A vehicle that swims has a large lid in its sloping bow plate, over the gearbox. Waves wash over it, so it needs a seal. Ten a year.

The opening is 1,580 × 685 mm with corners of 60 mm radius. The flat lid laps the plate by 30 mm all round, and when latched it lies 4 mm above it. Two latches and the hinges on the long edge hold it down, so the closing force must stay small. The seal is fixed to the bow plate, and the lid slides 20 mm over the plate as it is first fitted.

It must spring back after long periods shut, in sun and frost.

A soft strip suits a long lid held at few points, since solid rubber would bow the lid between its latches. The seal is closed-cell EPDM foam, which takes up no water and stands sun and frost.

It is 6 mm thick when free. The 4 mm gap squeezes it by a third, which leaves some spring where lid or plate is not quite flat.

The strip is only 10 mm wide, because closing force grows with width. It runs from 10 to 20 mm outside the opening, in the middle of the 30 mm lap, so it stays covered if the lid sits a little off centre. The corners follow the opening, with 70 mm radius inside and 80 mm outside.

It is laser-cut from sheet as one closed ring of 1,620 × 725 mm. Strips cut to length would waste less foam, but would leave joints for water to find.

The ring must not be in place when the lid is first fitted. The lid starts its 20 mm slide with only 10 mm of lap on the latch side, and its edge would run into the strip, which stands 2 mm higher than the lid's underside, and could tear it loose. Glue the ring to the plate once the lid hangs in its hinges and stands open.

The part in CadQuery (millimetres):

```python
"""Gearbox lid seal."""

import cadquery as cq

SEAL_FREE = 6
SEAL_W = 10
LAP = 30
BOW_LID_W = 1580
BOW_LID_H = 685


def rounded_block(width, height, radius):
    return cq.Workplane("XY").rect(width, height).extrude(SEAL_FREE).edges("|Z").fillet(radius)


width = BOW_LID_W
height = BOW_LID_H
radius = 60

outer = rounded_block(width + LAP + SEAL_W, height + LAP + SEAL_W, radius + (LAP + SEAL_W) / 2)
window = rounded_block(width + LAP - SEAL_W, height + LAP - SEAL_W, radius + (LAP - SEAL_W) / 2)

result = outer.cut(window)
```
